- Elbow of a welding robot: joins elbow drive to forearm, carries the wire feeder.
- Datum: elbow axis, where the forearm's middle plane cuts it; x back, y right, z up, forearm level, in mm.
- Elbow reducer: face y 58, Ø160 pilot, sixteen M8 on Ø175.
- Elbow motor: face y 14, Ø70 pilot, four M6 on Ø90; cover seam y −86.
- Forearm ring: face x −219, axis z 100, Ø118 spigot, eight M6 on Ø135.
- Roll motor: 60 square, axis z 194.5; its 92-wide plate slides on x −149, four M4 at y ±39, z 170.5/192.5, and leaves rearward. Belt to z 100.
- Feeder plate: z 246; M6 at x −140/−62, y ±38.
- Harness grommet: Ø36, right side, x −99, z 133.
- Socket bracket: left wall, two M4 at x −114/−84, z 133.
- Covers: rear, x 28, four M4 at y ±53.5, z 118/197; elbow motor's, four M5 at radius 92, 45/112/240/315° from x toward z; pulley cap, x −180, z 205, Ø36 window, three M3 on Ø46.
- Belt screw: M6, right side, x −145, z 153.5. Breather: M5, front. Zero pin to the lower arm: Ø6, x 0, z −110.
- Grease plugs: two M10 in the elbow motor's face, x 0, z ±62, through to the reducer.
- Lifting eye: M12 on top at x 8, y 0, closed by a plug in service; robot 200 kg, lifted only with the wire spool off, the lower arm upright and the forearm level.
- Loads: 920 N m elbow torque, 2750 N m in a blow on the elbow's end stop (25 kN at 110 mm), 530 N m bending at the forearm.
- IP54; 400 a year.

Motors, belt and plugs need one closed room, and every drive needs a true seat. A sand casting in A356 gives both at low weight. One core forms the inside, with 8 mm walls round the roll motor and about 20 mm round the elbow motor, where the cover's screws go in, and the pattern parts through the middle with 1.5° of draft each way.

The elbow reducer and its motor sit in line in a drum of about Ø200. The forearm neck stands forward at Ø150, and the roll motor lies above its axis, so its belt drops straight to the forearm's axis.

The rear opening is 94 mm wide and passes the motor's 92 mm plate. The belt's tensioning screw goes through the right wall, where it can be reached with the feeder in place.

Pads on the top take the feeder and lifting eye. The eye has 15 mm of M12 thread. Seats are milled from five sides after casting.

CAD program (build123d, mm):

```python
"""Elbow housing."""

import math
from collections import namedtuple
from functools import cache
from build123d import *

ELBOW_OFFSET = 100
DRAFT = 1.5  # of the sand patterns, degrees
STOCK = 3  # on cast faces that are machined
LEAD = 0.5  # lead-in chamfer of seats and spigots
PITCH = {3: 0.5, 4: 0.7, 5: 0.8, 6: 1, 8: 1.25, 10: 1.5, 12: 1.75}
CLEARANCE = {3: 3.4, 4: 4.5, 5: 5.5, 6: 6.6, 8: 9, 10: 11, 12: 13.5}
COUNTERBORE = {3: 6, 4: 8, 5: 10, 6: 11, 8: 15, 10: 18, 12: 20}


def point(axis, s, u=0, v=0):
    return Vector(*{"X": (s, u, v), "Y": (u, s, v), "Z": (u, v, s)}[axis[-1]])


def sign(face):
    return -1 if face[0] == "-" else 1


def normal(face):
    return point(face, sign(face))


def across(axis, p):
    return tuple(round(c, 4) for name, c in zip("XYZ", p) if name != axis[-1])


def facing(face, s, u=0, v=0, x=None):
    """The place of a piece whose own z looks the way of face."""
    return Plane(point(face, s, u, v), x_dir=normal(x) if x else point(face, 0, 1), z_dir=normal(face)).location


def seen(place, face, spots):
    """Where the hole pattern of a placed unit falls on the piece that carries it."""
    return [across(face, (place * Pos(u, v)).position) for u, v in spots]


def polar(r, angle, at=(0, 0)):
    return (at[0] + r * math.cos(math.radians(angle)), at[1] + r * math.sin(math.radians(angle)))


def ring(count, circle_d, start=0, at=(0, 0)):
    return [polar(circle_d / 2, start + k * 360 / count, at) for k in range(count)]


def grid(us, vs):
    return [(u, v) for u in us for v in vs]


def disc(d, at=(0, 0)):
    return [(*at, d / 2)]


def oblong(u0, u1, v0, v1, r=0):
    return [(u0 + r, v0 + r, r), (u1 - r, v0 + r, r), (u1 - r, v1 - r, r), (u0 + r, v1 - r, r)]


def rounded(corners):
    """The outline of a polygon whose corners (u, v) or (u, v, r) are rounded."""
    if sum(a[0] * b[1] - b[0] * a[1] for a, b in zip(corners, corners[1:] + corners[:1])) < 0:
        corners = corners[::-1]
    outline = []
    for before, here, after in zip(corners[-1:] + corners[:-1], corners, corners[1:] + corners[:1]):
        p, r = Vector(*here[:2]), here[2] if len(here) > 2 else 0
        a, b = (Vector(*before[:2]) - p).normalized(), (Vector(*after[:2]) - p).normalized()
        centre = p + (a + b).normalized() * (r / math.sin(math.radians(a.get_angle(b)) / 2)) if r else p
        outline.append((centre.X, centre.Y, math.copysign(r, b.cross(a).Z)))
    return outline


def mirrored(half):
    """A polygon from its half at u > 0."""
    return rounded(half + [(-c[0], *c[1:]) for c in half[::-1]])


def grown(outline, by):
    return [(u, v, r + by) for u, v, r in outline]


def arcs(outline):
    """Each corner of an outline as (u, v, r, first angle, sweep)."""
    if len(outline) == 1:
        return [(*outline[0], 0, 360)]
    normals = [math.degrees(math.atan2(b[1] - a[1], b[0] - a[0]) - math.acos((a[2] - b[2]) / math.dist(a[:2], b[:2]))) for a, b in zip(outline, outline[1:] + outline[:1])]
    return [(*c, come, (go - come) % 360 - 360 * (c[2] < 0)) for c, come, go in zip(outline, normals[-1:] + normals[:-1], normals)]


def sketch(axis, s, outline):
    if len(outline) == 1:
        return Face(Wire.make_circle(outline[0][2], Plane(point(axis, s, *outline[0][:2]), x_dir=point(axis, 0, 1), z_dir=point(axis, 1))))
    corners = [[point(axis, s, *polar(r, first + k * sweep / 2, (u, v))) for k in range(3)] for u, v, r, first, sweep in arcs(outline)]
    edges = []
    for here, after in zip(corners, corners[1:] + corners[:1]):
        if (here[0] - here[2]).length > 1e-6:
            edges.append(Edge.make_three_point_arc(*here))
        if (here[2] - after[0]).length > 1e-6:
            edges.append(Edge.make_line(here[2], after[0]))
    return Face(Wire(edges))


def pad(axis, a, b, outline, mode=Mode.ADD):
    return extrude(sketch(axis, a, outline), abs(b - a), dir=point(axis, 1 if b > a else -1), mode=mode)


def pocket(axis, a, b, outline):
    return pad(axis, a, b, outline, Mode.SUBTRACT)


def tapered(axis, outline, levels, edge=0, mode=Mode.ADD):
    """The outline drawn through levels (s, inset); edge rounds the last one."""
    solid = loft([sketch(axis, s, grown(outline, -inset)) for s, inset in levels], ruled=True, mode=Mode.PRIVATE).solid()
    if edge:
        solid = solid.fillet(edge, solid.faces().sort_by(Axis((0, 0, 0), point(axis, levels[-1][0] - levels[0][0])))[-1].edges())
    if mode != Mode.PRIVATE:
        add(solid, mode=mode)
    return solid


def drafted(axis, a, b, outline, edge=0, parting=None, mode=Mode.ADD):
    """A cast feature that narrows from a to b, or both ways from the parting."""
    slope = math.tan(math.radians(DRAFT))
    if parting is None:
        return tapered(axis, outline, [(a, 0), (b, abs(b - a) * slope)], edge, mode)
    solid = drafted(axis, parting, a, outline, edge, mode=Mode.PRIVATE).fuse(drafted(axis, parting, b, outline, edge, mode=Mode.PRIVATE))
    if mode != Mode.PRIVATE:
        add(solid, mode=mode)
    return solid


def broken(profile):
    """A turned profile (diameter, s) with the chamfers (diameter, s, size) worked in."""
    points = []
    for before, here, after in zip(profile[-1:] + profile[:-1], profile, profile[1:] + profile[:1]):
        for other in (before, after) if len(here) > 2 else (None,):
            k = here[2] / math.hypot((other[0] - here[0]) / 2, other[1] - here[1]) if other else 0
            points.append(tuple(h + k * (o - h) for h, o in zip(here[:2], other or here)))
    return points


def turned(axis, profile, at=(0, 0), mode=Mode.ADD):
    section = Face(Wire.make_polygon([point(axis, s, at[0] + d / 2, at[1]) for d, s in broken(profile)]))
    return revolve(section, Axis(point(axis, 0, *at), point(axis, 1)), mode=mode)


Seat = namedtuple("Seat", "name face top floor outline lead", defaults=(0,))  # a faced area, pocket or bore; lead chamfers its mouth at top
Holes = namedtuple("Holes", "name face s spots d depth thread head sink reamed through", defaults=(0, 0, 0, 0, False, False))


def cleared(name, face, s, spots, m, depth, sink=0):
    """Clearance holes for screws, counterbored by sink."""
    return Holes(name, face, s, spots, CLEARANCE[m], depth, head=COUNTERBORE[m] * (sink > 0), sink=sink, through=True)


def tapped(name, face, s, spots, m, depth, through=False, spare=3):
    """Tapped holes; a blind one is drilled spare pitches deeper."""
    return Holes(name, face, s, spots, round(m - PITCH[m], 1), depth + spare * PITCH[m] * (not through), thread=m, sink=depth, through=through)


def reamed(name, face, s, spots, d, depth):
    """Dowel holes; the drill goes 1 deeper than the reamer."""
    return Holes(name, face, s, spots, round(d - 0.2, 1), depth + 1, head=d, sink=depth, reamed=True)


def feature_solids(f):
    down = -sign(f.face)
    if isinstance(f, Seat):
        levels = [(f.top, -f.lead), (f.top + down * f.lead, 0), (f.floor, 0)]
        return [tapered(f.face, f.outline, levels, mode=Mode.PRIVATE) if f.lead else pad(f.face, f.top, f.floor, f.outline, Mode.PRIVATE)]
    mouth = f.thread or f.head
    steps = [(mouth, 0), (mouth, f.sink)] + [(f.d, f.sink), (f.d, f.depth)] * (f.depth > f.sink) if mouth else [(f.d, 0), (f.d, f.depth)]
    hole = turned(f.face, [(d, f.s + down * deep) for d, deep in [(0, 0), *steps, (0, f.depth)]], mode=Mode.PRIVATE)
    return [hole.moved(Location(point(f.face, 0, *spot))) for spot in f.spots]


def machine(features):
    for f in features:
        if isinstance(f, Seat):
            add(feature_solids(f), mode=Mode.SUBTRACT)
    for face in dict.fromkeys(f.face for f in features if isinstance(f, Holes)):
        add([hole for f in features if isinstance(f, Holes) and f.face == face for hole in feature_solids(f)], mode=Mode.SUBTRACT)


PLUG_THREAD = 10
Motor = namedtuple("Motor", "name frame pilot step circle screw flange shaft out key end stator brake length cap leads grams")
J3_MOTOR = Motor("AC servo motor 80 frame 1 kW 3.18 N m 3000 rpm 220 V with 24 V brake and 23-bit absolute encoder", 80, 70, 3, 90, 6, 8, 19, 35, 6, 5, 108, 145, 168, 72, (126, 156), 3900)


def motor_spots(m):
    return ring(4, m.circle, 45)


Cycloid = namedtuple("Cycloid", "name d flange circle count screw sink pilot out_d out out_circle out_screw centre sun crank ratio grams")
J3_UNIT = Cycloid("cycloidal reducer size 40E 121:1 412 N m", 190, 24, 175, 16, 8, 0, 160, 128, 54, 100, 8, 24, 18, 38, 121, 9300)


def case_spots(c):
    return ring(c.count, c.circle)


GROMMET_D = 36
J3_SEAT = 58
J3_ZERO = 110
ELBOW_HALF, ELBOW_FRONT, ELBOW_REAR, ELBOW_TOP, ELBOW_WALL, SHOULDERING = 62, -182, 28, 240, 8, 28
ELBOW_DRUM, COVER_SEAM, J3_MOTOR_FACE, FEEDER_SEAT = 101, -86, 14, 246
NECK_D, NECK_FACE, NECK_BORE = 150, -219, 118
LOBE = [(0, 0, ELBOW_DRUM), (-104, 54, 40), (-116, -1, -13)]  # the motor's cover and its lobe for the leads
COVER_SPOTS = [polar(92, a) for a in (45, 112, 240, 315)]
J3_PLACE, J3_MOTOR_PLACE = facing("+Y", J3_SEAT), facing("+Y", J3_MOTOR_FACE, x="-X")
J4_CENTRES = 94.5
J4_LEDGE = -149
J4_PLATE_T = 8
J4_MOTOR_AT = (0, ELBOW_OFFSET + J4_CENTRES)
JACK_M = 6
JACK_DROP = 41
JACK_FACE = ELBOW_HALF + 2
JACK_BOSS = 20
JACK_SPOT = (J4_LEDGE + J4_PLATE_T / 2, J4_MOTOR_AT[1] - JACK_DROP)
J4_PLATE_SPOTS = grid((-39, 39), (J4_MOTOR_AT[1] - 24, J4_MOTOR_AT[1] - 2))
NECK_SPOTS = ring(8, 135, 22.5)
CAP_AT = (0, 205)
CAP_BORE = 36
CAP_SEAT = ELBOW_FRONT + 2
CAP_SPOTS = ring(3, 46, 90)
ARCH, ARCH_FACE = [(0, 188, 51), (-45, 140, 6), (45, 140, 6)], ELBOW_FRONT - 7  # the rim round the cap
BREATHER_AT = (45, 211)
BREATHER_FACE = ARCH_FACE + 3
BREATHER_M = 5
ARCH_RECESS = [(0, 190, 44), (-37, 176, 6), (0, ELBOW_OFFSET, -NECK_D / 2 - 1), (37, 176, 6)]
REAR_OPENING = mirrored([(47, 119, 8), (47, 206, 8), (27, 228, 8)])
REAR_COVER_SPOTS = grid((-53.5, 53.5), (118, 197))
HARNESS_AT, SIDE_PAD, GROMMET_FACE = (-99, 133), -67, ELBOW_HALF
PAD_SPOTS = grid((HARNESS_AT[0] - 15, HARNESS_AT[0] + 15), (HARNESS_AT[1],))
FEEDER_RIBS = (-140, -62)
FEEDER_PLATE_SPOTS = grid(FEEDER_RIBS, (-38, 38))
J3_PLUGS = ring(2, 124, 90)
LIFTING_SPOT, ZERO_EAR_TOP = (8, 0), 56


def on_forearm_line(spots):
    return [(u, v + ELBOW_OFFSET) for u, v in spots]


@cache
def elbow_skin():
    slope = ELBOW_HALF * math.tan(math.radians(DRAFT))
    side = [(0, 0, ELBOW_DRUM + 1), (ELBOW_REAR + STOCK + 3 + 6, 108, -6), (ELBOW_REAR + STOCK - 5, ELBOW_TOP - 8, 8), (ELBOW_FRONT + 10, ELBOW_TOP - 12, 12), (ELBOW_FRONT + 18, 42, 20)]
    with BuildPart() as part:
        drafted("Y", -ELBOW_HALF, ELBOW_HALF, side, edge=4, parting=0)
        pad("X", -250, 150, mirrored([(ELBOW_HALF + 10, -150), (ELBOW_HALF + 10, ELBOW_TOP - SHOULDERING - 10 - slope), (ELBOW_HALF - SHOULDERING - 10, ELBOW_TOP + 10 - slope)]), Mode.INTERSECT)
        tapered("Y", LOBE, [(0, -2.5), (COVER_SEAM - STOCK, 0)])
        x, z, r = LOBE[1]  # blend at the lobe's root
        blend = rounded([(x, 4 - ELBOW_HALF), (x + r + 13, 4 - ELBOW_HALF), (x + r + 13, 0.3 - ELBOW_HALF), (x + r + 0.3, -ELBOW_HALF, 10), (x + r - 0.3, -14 - ELBOW_HALF), (x, -14 - ELBOW_HALF)])
        revolve(sketch("Z", z, blend), Axis((x, 0, z), (0, 1, 0)))
        turned("X", [(0, NECK_FACE - STOCK - 3), (NECK_D, NECK_FACE - STOCK), (NECK_D, ELBOW_FRONT - 4), (NECK_D - 8, ELBOW_FRONT + 14), (110, ELBOW_FRONT + 50), (0, ELBOW_FRONT + 50)], (0, ELBOW_OFFSET))
        for x in FEEDER_RIBS:
            drafted("Y", -52, 52, oblong(x - 13, x + 13, 205, FEEDER_SEAT + STOCK + 1, 4), edge=2, parting=0)
        drafted("Y", -ELBOW_HALF + 2, SIDE_PAD, [(*spot, 12) for spot in PAD_SPOTS])
        drafted("Y", 0, ELBOW_HALF + 2, disc(GROMMET_D + 16, HARNESS_AT))
        drafted("Y", ELBOW_HALF - 2, JACK_FACE + 2, disc(JACK_BOSS, JACK_SPOT))
        drafted("Y", -18, 18, oblong(LIFTING_SPOT[0] - 18, LIFTING_SPOT[0] + 18, 225, FEEDER_SEAT + STOCK, 4), edge=2, parting=0)  # lifting pad
        drafted("Y", 0, ZERO_EAR_TOP, [(0, -J3_ZERO, 10), (0, -90, 17)])  # ear for the zero pin
        with BuildPart():
            pad("X", ARCH_FACE, ELBOW_FRONT + 14, ARCH)
            pad("X", ARCH_FACE, ELBOW_FRONT + 14, [(0, BREATHER_AT[1], 14), (*BREATHER_AT, 8)])
            drafted("Y", -60, 60, oblong(ARCH_FACE, ELBOW_FRONT + 30, 120, 260, 4), parting=0, mode=Mode.INTERSECT)
    return part.part


@cache
def elbow_room():
    half, top, front = ELBOW_HALF - ELBOW_WALL, ELBOW_TOP - ELBOW_WALL - 1, ELBOW_FRONT + ELBOW_WALL
    with BuildPart() as part:
        pad("Y", -half, half, [(ELBOW_REAR - 22, 119, 8), (ELBOW_REAR - 22, top - 8, 8), (front + 8, top - 8, 8), (front + 8, 82, 8), (-100, 82, 8), (0, 0, -ELBOW_DRUM - 2)])
        pad("X", -250, 150, mirrored([(half, 0), (half, top - SHOULDERING + 3, 8), (half - SHOULDERING + 3, top, 8)]), Mode.INTERSECT)
        for side in (-1, 1):  # ledges for the J4 motor's plate
            pocket("X", J4_LEDGE - 9, J4_LEDGE - 2, oblong(side * 50 - 20, side * 50 + 20, J4_MOTOR_AT[1] - 33, J4_MOTOR_AT[1] + 7, 5))
            for x in FEEDER_RIBS[1:]:
                pocket("X", x - 12, x + 12, rounded([(side * 33, 240), (side * 33, 226), (side * 60, 199), (side * 60, 240)]))
        for spot in J4_PLATE_SPOTS:
            pocket("X", J4_LEDGE - 2, J4_LEDGE + 2, disc(13, spot))
        pad("X", ELBOW_REAR - 20, ELBOW_REAR + 30, REAR_OPENING)
        turned("X", [(0, NECK_FACE - 30), (NECK_BORE - 2 * STOCK, NECK_FACE - 30), (NECK_BORE - 2 * STOCK, ELBOW_FRONT), (84, front + 24), (0, front + 24)], (0, ELBOW_OFFSET))
        pad("Y", COVER_SEAM - 30, J3_MOTOR_FACE - STOCK, disc(164))
        pad("Y", COVER_SEAM - 30, -8, [(-70, 58, 30), (*LOBE[1][:2], LOBE[1][2] - 10)])
        pad("Y", -half, 32, [(front + 8, 82, 8), (ELBOW_FRONT + 18, 42, 10), (-108, -20, 4), (0, 0, -ELBOW_DRUM - 2), (-100, 82, 8)])
        pad("Y", 0, J3_SEAT, disc(J3_MOTOR.pilot - 2 * STOCK))
        pad("Y", J3_SEAT - 16 + STOCK, ELBOW_HALF + 30, disc(J3_UNIT.pilot - 2 * STOCK))
    return part.part


def elbow_blank():
    return elbow_skin() - elbow_room()


ELBOW_WORK = [
    Seat("reducer face", "+Y", ELBOW_HALF + 1, J3_SEAT, disc(J3_UNIT.d + 4)),
    Seat("reducer seat", "+Y", J3_SEAT, J3_SEAT - 16, disc(J3_UNIT.pilot), LEAD),
    Seat("motor seat", "+Y", J3_SEAT - 16, J3_MOTOR_FACE - STOCK - 1, disc(J3_MOTOR.pilot)),
    Seat("grommet face", "+Y", ELBOW_HALF + 3, GROMMET_FACE, disc(GROMMET_D + 24, HARNESS_AT)),
    Seat("harness hole", "+Y", GROMMET_FACE, ELBOW_HALF - ELBOW_WALL - 1, disc(GROMMET_D, HARNESS_AT), LEAD),
    Seat("jack face", "+Y", JACK_FACE + STOCK, JACK_FACE, disc(JACK_BOSS + 8, JACK_SPOT)),
    tapped("belt jack", "+Y", JACK_FACE, [JACK_SPOT], JACK_M, JACK_FACE - ELBOW_HALF + ELBOW_WALL, True),
    tapped("reducer", "+Y", J3_SEAT, seen(J3_PLACE, "Y", case_spots(J3_UNIT)), J3_UNIT.screw, 18),
    reamed("J3 zero pin", "+Y", ZERO_EAR_TOP, [(0, -J3_ZERO)], 6, ZERO_EAR_TOP + 1),
    Seat("cover face", "-Y", COVER_SEAM - STOCK - 1, COVER_SEAM, grown(LOBE[:2], 12)),
    Seat("motor face", "-Y", J3_MOTOR_FACE - STOCK - 1, J3_MOTOR_FACE, disc(150)),
    tapped("cover", "-Y", COVER_SEAM, COVER_SPOTS, 5, 12),
    tapped("motor", "-Y", J3_MOTOR_FACE, seen(J3_MOTOR_PLACE, "Y", motor_spots(J3_MOTOR)), J3_MOTOR.screw, 14),
    Holes("grease", "-Y", J3_MOTOR_FACE, J3_PLUGS, 8.5, 29, thread=PLUG_THREAD, sink=12, through=True),
    cleared("socket bracket", "-Y", SIDE_PAD, PAD_SPOTS, 4, 14, 5),
    Seat("neck face", "-X", NECK_FACE - STOCK - 4, NECK_FACE, disc(NECK_D + 12, (0, ELBOW_OFFSET))),
    Seat("neck bore", "-X", NECK_FACE, ELBOW_FRONT - 6, disc(NECK_BORE, (0, ELBOW_OFFSET)), LEAD),
    Seat("arch", "-X", ARCH_FACE - 1, CAP_SEAT, ARCH_RECESS),
    Seat("belt window", "-X", CAP_SEAT, ELBOW_FRONT + ELBOW_WALL + 1, disc(CAP_BORE, CAP_AT), LEAD),
    Holes("breather seat", "-X", ARCH_FACE, [BREATHER_AT], 10, BREATHER_FACE - ARCH_FACE, head=10, sink=BREATHER_FACE - ARCH_FACE),
    tapped("breather", "-X", BREATHER_FACE, [BREATHER_AT], BREATHER_M, ELBOW_FRONT + ELBOW_WALL - BREATHER_FACE + 1, True),
    tapped("J4 ring", "-X", NECK_FACE, on_forearm_line(NECK_SPOTS), 6, 15),
    tapped("cap", "-X", CAP_SEAT, [(CAP_AT[0] + u, CAP_AT[1] + v) for u, v in CAP_SPOTS], 3, ELBOW_WALL + 2, True),
    Seat("rear face", "+X", ELBOW_REAR + STOCK + 8, ELBOW_REAR, oblong(-85, 85, 103, 260)),
    Holes("ledge bosses", "+X", J4_LEDGE + 2, J4_PLATE_SPOTS, 15, 2, head=15, sink=2),
    tapped("rear cover", "+X", ELBOW_REAR, REAR_COVER_SPOTS, 4, 9),
    Seat("feeder seat", "+Z", FEEDER_SEAT + STOCK + 2, FEEDER_SEAT, oblong(-180, 60, -75, 75)),
    tapped("feeder", "+Z", FEEDER_SEAT, FEEDER_PLATE_SPOTS, 6, 12, spare=2),
    tapped("lifting eye", "+Z", FEEDER_SEAT, [LIFTING_SPOT], 12, 20, True),
    tapped("motor plate", "+X", J4_LEDGE, J4_PLATE_SPOTS, 4, 9, True),
]

with BuildPart() as part:
    add(elbow_blank())
    machine(ELBOW_WORK)

result = part.part
```
